Half of a raised belt is wanted for the front of a show figure's pelvis: the left half, from the centre line round to the hip. It is pure decoration in a metallic colour. Three a year.

Datum: the middle of the hip axis; x to the figure's left, z up.

It lies on a painted plastic shell that curves in both directions and has a soft V-shaped ridge, 5 mm high. At z = 95 the shell is about 208 mm in half-width and 142 mm deep, and it ends 1 mm ahead of the hip axis. Its top edge is at z = 136 in the middle and about 150 at the side. A screw at x = 120, z = 50 must stay free.

An oval buckle, 92 x 42 mm and centred at z = 95, is swapped for each client while the belt stays on. The right half meets this one at the centre.

The belt has to follow a surface that curves both ways and carries a ridge. Sheet metal would need a press tool for that. Printed in PA12, the plate takes the shell's own surface as its underside, offset by 0.16 mm for glue, with an even 3 mm thickness. Nylon this thin also gives a little when it is pressed on. Paint makes the metallic colour.

The plate is about 70 mm tall at the centre and narrows to some 24 mm at the hip. Its upper edge stays below the shell's edge all the way, and its lower edge passes more than 50 mm above the screw.

The oval cut-out is 93 x 43 mm. The 0.5 mm all round lets the buckle come off without touching the belt's paint. At the centre line the plate stops 0.2 mm short, so the two halves don't push each other off the shell.

CAD program (CadQuery, mm):

```python
"""Left belt plate."""

import math
import cadquery as cq

WALL = 2.4
BOND = 0.16
PELVIS_ROWS = [(-68, 150, 98, 2), (-20, 178, 122, 2.1), (25, 198, 134, 2.3), (70, 208, 140, 2.5), (110, 204, 140, 2.5), (135, 200, 134, 2.6), (165, 184, 118, 2.6)]
BELT_OUTLINE = [(0.2, 56), (34, 58, 60), (104, 102, 90), (230, 116), (230, 140), (104, 124, 200), (50, 126, 100), (0.2, 127)]
V_RIDGE = (18, 70, 115, 5)  # height in the middle, rise, half span, how far it stands out
BUCKLE = (92, 42, 95)
THICKNESS = 3


def rounded(workplane, corners):
    """A closed outline from corners (u, v) or (u, v, radius), the first one sharp."""
    points = [cq.Vector(*c[:2]) for c in corners]
    outline = workplane.moveTo(*corners[0][:2])
    for k in range(1, len(corners)):
        p = points[k]
        if len(corners[k]) == 2:
            outline = outline.lineTo(p.x, p.y)
            continue
        radius = corners[k][2]
        a, b = (points[k - 1] - p).normalized(), (points[(k + 1) % len(points)] - p).normalized()
        half = a.getAngle(b) / 2
        back = radius / math.tan(half)
        start, end = p + a * back, p + b * back
        middle = p + (a + b).normalized() * (radius / math.sin(half) - radius)
        outline = outline.lineTo(start.x, start.y).threePointArc((middle.x, middle.y), (end.x, end.y))
    return outline.close()


def running(lengths):
    """Running totals, from 0."""
    totals = [0]
    for length in lengths:
        totals.append(totals[-1] + length)
    return totals


def even(rows, count=24):
    """Rows at even steps, on curves that pass through the given ones and never overshoot."""
    steps = [math.hypot(b[0] - a[0], max(abs(v - u) for u, v in zip(a[1:], b[1:]))) for a, b in zip(rows, rows[1:])]
    rates = [[(v - u) / h for u, v in zip(a, b)] for a, b, h in zip(rows, rows[1:], steps)]
    slopes = [rates[0], *([2 * p * q / (p + q) if p * q > 0 else 0 for p, q in zip(a, b)] for a, b in zip(rates, rates[1:])), rates[-1]]
    starts, out = running(steps), []
    for i in range(count):
        s = i * starts[-1] / (count - 1)
        k = min(sum(start <= s for start in starts), len(steps)) - 1
        t, h = (s - starts[k]) / steps[k], steps[k]
        out.append([(1 + 2 * t) * (1 - t) ** 2 * a + t * (1 - t) ** 2 * h * p + t * t * (3 - 2 * t) * b + t * t * (t - 1) * h * q
                    for a, b, p, q in zip(rows[k], rows[k + 1], slopes[k], slopes[k + 1])])
    return out


def arch(half, height, fullness, lean=0.0, count=20):
    """Points (across, up) at even steps over a half oval whose sides lean in."""
    fine = []
    for k in range(401):
        c, rise = math.cos(k * math.pi / 400), math.sin(k * math.pi / 400) ** (2 / fullness) if 0 < k < 400 else 0
        fine.append(complex((half - lean * height * rise) * math.copysign(abs(c) ** (2 / fullness), c), height * rise))
    run = running(abs(b - a) for a, b in zip(fine, fine[1:]))
    points = [fine[0]]
    for k in range(1, count):
        s = run[-1] * k / count
        i = sum(r <= s for r in run) - 1
        points.append(fine[i] + (fine[i + 1] - fine[i]) * (s - run[i]) / (run[i + 1] - run[i]))
    points.append(fine[-1])
    return [(p.real, p.imag) for p in points]


def bow(points):
    """A spline, closed by its chord."""
    points = [cq.Vector(*p) for p in points]
    ends = [points[1] - points[0], points[-1] - points[-2]]
    spline = cq.Edge.makeSpline(points, tangents=ends, parameters=[float(k) for k in range(len(points))], scale=False)
    return cq.Wire.assembleEdges([spline, cq.Edge.makeLine(points[-1], points[0])])


def v_ridge(x, z):
    low, rise, span, height = V_RIDGE
    line = low + rise * math.sin(min(abs(x) / span, 1) * math.pi / 2) ** 2
    return height * math.exp(-((z - line) / 20) ** 2)


def sections():
    """The sections of the pattern over which the shell is formed."""
    return [[(x, -(y + v_ridge(x, z) * y / depth), z) for x, y in arch(half, depth, fullness, 0.07, 28)]
            for z, half, depth, fullness in even(PELVIS_ROWS, 22)]


def pattern_face():
    faces = cq.Solid.makeLoft([bow(s) for s in sections()]).Faces()
    return max((f for f in faces if f.geomType() == "BSPLINE"), key=lambda f: f.Area())


def layer(low, high):
    """The solid between two distances from the pattern."""
    face, steps = pattern_face(), [k / 40 for k in range(41)]
    u0, u1, v0, v1 = face._uvBounds()
    grid = [[face.normalAt(u0 + u * (u1 - u0), v0 + v * (v1 - v0)) for u in steps] for v in steps]
    skins = []
    for off in (low, high):
        curves = [cq.Edge.makeSpline([p + n * off for n, p in row], parameters=steps) for row in grid]
        wires = [cq.Wire.assembleEdges([curve]) for curve in curves]
        skins.append(cq.Solid.makeLoft(wires).Faces()[0])
    inner, outer = skins
    rims = [cq.Face.makeRuledSurface(a, b) for a, b in zip(inner.Edges(), outer.Edges())]
    return cq.Solid.makeSolid(cq.Shell.makeShell([inner, outer, *rims]))


def make_left_belt_plate():
    # A patch that lies on the outside of the shell
    outline = rounded(cq.Workplane("XZ", origin=(0, -2, 0)), BELT_OUTLINE).extrude(198)
    buckle = (
        cq.Workplane("XZ")
        .center(0, BUCKLE[2])
        .ellipse((BUCKLE[0] + 1) / 2, (BUCKLE[1] + 1) / 2)
        .extrude(500, both=True)
    )
    plate = cq.Workplane(obj=layer(WALL + BOND, WALL + BOND + THICKNESS))
    return plate.intersect(outline).cut(buckle)


result = make_left_belt_plate()
```
